At each end of a gripped fruit bin, a plate joins the tilt shaft to the parts that hold the bin. Take the shaft's axis as datum, x up when the bin is upright and y level. The shaft is 49.7 mm across. Two 50.8 mm square tubes lie on the plate at x = ±125 mm, from y = −450 to 575 mm; ledges hold the bin at x = −280 and 396 mm. Ribs 6.35 mm thick and 46 mm high run along y = 0 from ledge to ledge, broken only by the tubes, and are welded to all of these and to the plate. An 8 mm setting pin must pass at (200, 45) mm. The shaft brings 4.4 kN of clamp and up to 1,200 N m of tilting torque, and half of a 390 kg bin hangs here. It dips into water, unpainted, and every kilogram comes off the robot's payload. Make 200 a year.

The plate only has to follow its loads, so it becomes a cross cut from 4.76 mm stainless sheet. The level bar of the cross backs the tubes: 310 mm wide, and 40 mm short of each tube end. The upright arm, 140 mm wide at its tips, reaches from x = −302 to 418 mm, about 12 mm past the ledges, which leaves room for their welds. Two windows of 180 × 260 mm save about 3.5 kg. They leave 65 mm strips under the tubes and a 230 mm band around the shaft, where clamp and torque enter. Between the tubes, 250 mm apart, the clamp bends this band with 4,400 × 0.25 / 4 = 275 N m. Alone it would see about 317 MPa and yield, at some 210 MPa; with the rib welded on, it sees about 60 MPa. The shaft sits in a 50 mm hole and is welded; the pin gets 8.2 mm. The outline and the windows have their edges broken by 0.4 mm, because hands and fruit come near them.

The model, in CadQuery:

```python
"""Cradle plate."""

import cadquery as cq


BREAK = 0.4  # cut edges are broken by so much, round outlines and in windows
T5 = 4.76
ZERO_PIN = 8  # a setting pin of this size drops through two holes of an axis at its zero, where the encoder is set
CRADLE_T = T5
BIN = (900, 1050)
BIN_RIM = 396
BIN_FLOOR = -268
JAW_LOW, JAW_HIGH = -BIN[0] / 2, 575  # the tubes' ends; the tipped bin lies on hooks that are welded to the low ones
LEDGE_XS = (BIN_FLOOR - 12, BIN_RIM)
CRADLE = [corner for end, side in ((JAW_HIGH - 40, 1), (JAW_LOW + 40, -1))
          for corner in [(LEDGE_XS[1] + 22, side * 70), (155, side * 90), (155, end), (-155, end), (-155, side * 90), (LEDGE_XS[0] - 22, side * 70)][::side]]
CRADLE_WINDOWS = [(0, y) for y in (-245, 245)]
TILT_ZERO = (200, 45)  # with the bin upright
SHAFT_D = 50

t = CRADLE_T

windows = (
    cq.Workplane("XY")
    .pushPoints(CRADLE_WINDOWS)
    .box(180, 260, t, centered=(True, True, False))
    .edges("|Z")
    .fillet(20)
)

holes = (
    cq.Workplane("XY")
    .circle(SHAFT_D / 2)
    .moveTo(*TILT_ZERO)
    .circle((ZERO_PIN + 0.2) / 2)
    .extrude(t)
)

result = (
    cq.Workplane("XY")
    .polyline(CRADLE)
    .close()
    .extrude(t)
    # inner corners, then the tubes' ends, then the ledges
    .edges(cq.selectors.BoxSelector((-156, -91, -1), (156, 91, t + 1)))
    .fillet(40)
    .edges("|Z and (<Y or >Y)")
    .fillet(20)
    .edges("|Z and (<X or >X)")
    .fillet(10)
    .cut(windows)
    .faces("<Z or >Z")
    .edges()
    .chamfer(BREAK)
    .cut(holes)
)
```
